- Inner rail of a small linear guide; two rows of 4 mm balls run along its sides.
- Datum: the housing's seat, and the front end of that seat, which is 68 mm long.
- Ball lines: 13 mm apart, 5 mm above the seat. The balls work between 7 and 55 mm from the front, or between 0.8 and 60.7 mm if a cage creeps to its end stops, and are fed in from the rear.
- The outer rails' faces stand 14.6 mm apart; flat cages run in the gaps.
- Seat: a groove 11.45 mm wide and 0.5 mm deep, with M3 threads at 19, 39 and 57 mm.
- M5 machine screws pass through at 9, 29 and 49 mm. Their heads, 5 mm high, bear on the rail under a ceiling 13.7 mm above the seat.
- Up to 620 N on an end ball, estimated, when a stop is struck.
- Greased, open to shop air; 3,000 a year.

A 4 mm ball under 620 N presses its track with about 3,300 MPa, which only hard bearing steel bears. The rail is 100Cr6, milled soft, hardened through, then ground on seat, sides and tracks.

Its width of 11.4 mm leaves 0.8 mm between each face and the ball line for the cage. Each track is a pointed arch of 2.1 mm radius with 45° contacts, so the two rows together take load up, down and sideways. A relief at the root lets the grinding wheel run out, and the rear ends flare to let the balls in.

At 8.2 mm high, the rail puts the tops of the M5 heads 13.2 mm above the seat, 0.5 mm under the ceiling. Their 5.5 mm holes leave 1.45 mm to each track root. The M3 heads sit in recesses only 1.2 mm deep, which end above the tracks.

CAD program (build123d, mm):

```python
"""Centre rail."""

import math
from build123d import *

LEAD = 0.3  # chamfer at the mouth of a hole
BODY_FRONT = 12
SEAT_Z = 21.5  # seat of the centre rail
MOUNT_Y = (21, 41, 61)  # M5 screws from above
BALL_D = 4  # ISO 3290 grade G16, in its gauges from -0.010 to +0.010, 0.002 apart
BALL_X = 6.5
BALL_Z = 26.5
RAIL_GAP = 1.6
TRACK_R = 2.1  # pointed arches; the end ball presses them with 3300 MPa of the 4200 allowed when the rated load strikes a stop at 10 bar
TRACK_ANGLE = 45  # of contact
TRACK_RELIEF_D = 1.5  # run-out for the grinding wheel at the root of each track
TRACK_DEPTH = 2.3  # from the ball line to that root
TRACK_LEAD = 0.5  # the rear ends flare, where the cages go in
TRACK_LEAD_L = 1.5
CENTRE_RAIL_W = 2 * BALL_X - RAIL_GAP
CENTRE_RAIL_H = 8.2
CENTRE_RAIL_L = 66
CENTRE_RAIL_Y = BODY_FRONT
CENTRE_MOUNT_D = 5.5
CENTRE_SCREW_Y = (31, 51, 69)
CENTRE_SCREW_HOLE = 3.4
CENTRE_SCREW_RECESS_D = 6
CENTRE_SCREW_RECESS_DEPTH = 1.2  # it ends above the tracks
SIDES = (-1, 1)
UP = (0, 0, 1)
REAR = (0, 1, 0)
UNDER_TOP = (Align.CENTER, Align.CENTER, Align.MAX)


def facing(way, points):
    """Places for holes in a face that looks that way."""
    return Locations(*[Plane(p, z_dir=way).location for p in points])


def across(y):
    """The plane across the slide at y, seen from the front."""
    return Plane.XZ.offset(-y)


def hole(d, depth, lead=LEAD, angle=45):
    """A hole with a chamfered mouth, at the current places."""
    Cylinder(d / 2, depth, align=UNDER_TOP, mode=Mode.SUBTRACT)
    if lead:
        Cone(d / 2, d / 2 + lead, lead / math.tan(math.radians(angle)), align=UNDER_TOP, mode=Mode.SUBTRACT)


def flank_centres(x, z, way):
    """Centres of the lower and the upper flank of a track: each lies beyond the ball line at x, z, as seen from its point of contact."""
    beyond, angle = TRACK_R - BALL_D / 2, math.radians(TRACK_ANGLE)
    return [(x - way * beyond * math.cos(angle), z - side * beyond * math.sin(angle)) for side in SIDES]


def track_section(x, z, way):
    """A ball track that opens toward the ball line at x, z; way is the side on which its root lies."""
    half = TRACK_RELIEF_D / 2
    with BuildSketch(across(0)) as track:
        for centre, mode in zip(flank_centres(x, z, way), (Mode.ADD, Mode.INTERSECT)):
            with Locations(centre):
                Circle(TRACK_R, mode=mode)
        with Locations((x + way * (TRACK_DEPTH - half), z)):
            Circle(half)
    return track.sketch


def track_mouth():
    """The flare at the end of a track, at the current places."""
    Cone(BALL_D / 2, BALL_D / 2 + TRACK_LEAD, TRACK_LEAD_L, align=UNDER_TOP, mode=Mode.SUBTRACT)


with BuildPart() as rail:
    Box(CENTRE_RAIL_W, CENTRE_RAIL_L, CENTRE_RAIL_H, align=(Align.CENTER, Align.MIN, Align.MIN))
    for side in SIDES:
        extrude(track_section(side * BALL_X, BALL_Z - SEAT_Z, -side), CENTRE_RAIL_L, dir=REAR, mode=Mode.SUBTRACT)
    with facing(REAR, [(s * BALL_X, CENTRE_RAIL_L, BALL_Z - SEAT_Z) for s in SIDES]):
        track_mouth()
    with facing(UP, [(0, y - CENTRE_RAIL_Y, CENTRE_RAIL_H) for y in MOUNT_Y]):
        hole(CENTRE_MOUNT_D, CENTRE_RAIL_H, 0)
    with facing(UP, [(0, y - CENTRE_RAIL_Y, CENTRE_RAIL_H) for y in CENTRE_SCREW_Y]):
        hole(CENTRE_SCREW_RECESS_D, CENTRE_SCREW_RECESS_DEPTH, 0)
        hole(CENTRE_SCREW_HOLE, CENTRE_RAIL_H, 0)

result = rail.part
```
